Design the seat for a lidar on top of a patrol robot's pedestal.

- The lidar weighs 0.87 kg and has a flat round base, 109 mm across. It has three M4 threads, 8 mm deep, evenly spaced on a 56 mm circle.
- Below is an upright aluminium tube, 90 mm outside and 85 mm inside, to which the seat is joined for good. The screws come up from inside the tube.
- The foot screws of the pedestal are driven straight down past the seat. Their 7 mm heads stand on a 121 mm circle.
- A person leaning on the lidar pushes with 100 N, about 100 mm above the seat.
- Rain must not enter the tube from above, and no edge should stick out under the lidar.
- 200 seats a year.

A plain disc is enough. I make it 109 mm across, flush with the lidar's base, so nothing sticks out, and its edge stays 2.5 mm inside the foot screws' heads. Beyond the 90 mm tube it leaves a 9.5 mm ledge, where a weld runs all round and keeps water out.

The disc is 6 mm of 5052, laser-cut. An M4 × 12 screw through 6 mm reaches 6 mm into the lidar, one and a half diameters, and stays 2 mm off the bottom of the thread. The thickness also helps the seat stay flat while it is welded.

Leaning on the lidar makes 100 N × 100 mm = 10 Nm, or roughly 240 N on the most loaded screw, which is little for M4.

The only openings are three 4.5 mm holes. The lidar covers them but doesn't seal them: water can creep in between its base and the disc, and run down past the screws into the tube. So a thin ring of flange sealant must go round each hole before the lidar is set down. The holes are drilled. The disc is tumbled before welding, and powder coated after it.

CAD program (CadQuery, mm):

```python
"""Pedestal top, about the tube's axis. x points to the robot's front; z = 0 is the floor, 700 below the lidar's base."""

from math import cos, radians, sin
import cadquery as cq

CLEAR = {2: 2.4, 3: 3.4, 4: 4.5, 5: 5.5, 6: 6.6, 8: 9, 10: 11}  # ISO 273 medium


def polar(r, angle):
    return r * cos(radians(angle)), r * sin(radians(angle))


def circle_of(count, d, start=0):
    return [polar(d / 2, start + 360 * k / count) for k in range(count)]


LIDAR_Z = 700
LIDAR_D = 109
PEDESTAL_TOP_T = 6
LIDAR_SCREWS = circle_of(3, 56)

plate = (
    cq.Workplane("XY", origin=(0, 0, LIDAR_Z))
    .circle(LIDAR_D / 2)
    .pushPoints(LIDAR_SCREWS)
    .circle(CLEAR[4] / 2)
    .extrude(-PEDESTAL_TOP_T)
)

result = plate
```
